We need the wheel that takes the motor's worm and passes the motion on. Three go into each robot, so 300,000 a year.

Datum: its axis, at the height of the worm's axis. It turns free on a fixed steel pin of 2 mm. The worm has one start, module 0.5 and a pitch radius of 2.75 mm; its axis passes 9.0 mm away. The next gear has 40 teeth of module 0.5, cut with a profile shift of −0.3. It lies 12.5 mm away, from 4.6 to 7.1 mm above datum. Below, a post carries our wheel at −1.7 mm; above, a stop stands at 7.55.

At stall the piece passes 0.022 N m. It runs at up to 284 rpm, greased, indoors.

The centre distances fix both tooth counts: 25 for the worm, 10 for the next gear. I join wheel and pinion with a 6.6 mm hub and mould them as one piece in acetal, which runs well on steel and brass with little grease.

The wheel's teeth are straight, so it leaves the mould without turning. The worm's lead angle is only 5 degrees, and the wheel, 3 mm wide, passes just 3.5 N there. The pinion is the harder case: 0.022 N m at 2.5 mm is 8.8 N, and over 2.5 mm of contact with a form factor of 0.3 it bends with 23 MPa. Its teeth run from 4.1 to 7.3 mm, past both faces of the mating gear. A profile shift of +0.3 thickens their roots. The bore is 2.1 mm over 5 mm and then opens with draft.

CAD program (CadQuery, mm):

```python
"""Worm wheel. Origin in the worm's plane."""

from math import acos, cos, degrees, pi, radians, sin, tan
import cadquery as cq

LEAST = 0.6
MODULE, SHIFT, BACKLASH = 0.5, 0.3, 0.1
PINION_Z = 10
WORM_WHEEL_Z = 25
PIN_D = 2
STEP_W = 2.5
MOTOR_H = 10.2
STEP_H = 14.8


def polar(r, angle):
    return r * cos(radians(angle)), r * sin(radians(angle))


def gear_outline(z, teeth, shift=0.0, module=MODULE, thin=BACKLASH / 2, top=1.0):
    """Involute teeth, 20 degrees, drawn at height z; the first points along +x."""
    pitch, base = module * teeth / 2, module * teeth / 2 * cos(radians(20))
    tip, root = pitch + module * (top + shift), pitch - module * (1.25 - shift)

    def involute(r):
        return degrees(tan(acos(base / r)) - acos(base / r))

    def half(r):
        thick = pi * module / 2 + 2 * shift * module * tan(radians(20)) - thin
        return degrees(thick / 2 / pitch) + involute(pitch) - involute(r)

    middle = (base + tip) / 2
    outline = cq.Workplane("XY", origin=(0, 0, z)).moveTo(*polar(root, -half(base)))
    for k in range(teeth):
        turn = k * 360 / teeth
        if k:
            outline = outline.lineTo(*polar(root, turn - half(base)))
        outline = (
            outline.lineTo(*polar(base, turn - half(base)))
            .threePointArc(polar(middle, turn - half(middle)), polar(tip, turn - half(tip)))
            .lineTo(*polar(tip, turn + half(tip)))
            .threePointArc(polar(middle, turn + half(middle)), polar(base, turn + half(base)))
            .lineTo(*polar(root, turn + half(base)))
        )
    return outline.close()


top = STEP_H + STEP_W + 0.2 - MOTOR_H
wheel = gear_outline(-1.5, WORM_WHEEL_Z, thin=0.08).extrude(3)
pinion = gear_outline(top - 3.2, PINION_Z, SHIFT, top=0.9).extrude(3.2)

# round post between the wheel and the pinion, narrowing upward
post_r, post_z0, post_z1 = 6.6 / 2, 1, top - 3.2
post = (
    cq.Workplane("XZ")
    .polyline([
        (0, post_z0),
        (post_r, post_z0),
        (post_r - (post_z1 - post_z0) * tan(radians(LEAST)), post_z1),
        (0, post_z1),
    ])
    .close()
    .revolve(360, (0, 0), (0, 1))
)

# cored hole: straight over the upper 5 mm, then opening with draft toward its mouth
bore_r, land_z, mouth_z = (PIN_D + 0.1) / 2, top - 5, -2
bore = (
    cq.Workplane("XZ")
    .polyline([
        (0, top),
        (bore_r, top),
        (bore_r, land_z),
        (bore_r + (land_z - mouth_z) * tan(radians(LEAST)), mouth_z),
        (0, mouth_z),
    ])
    .close()
    .revolve(360, (0, 0), (0, 1))
)

result = wheel.union(post).union(pinion).cut(bore)
```
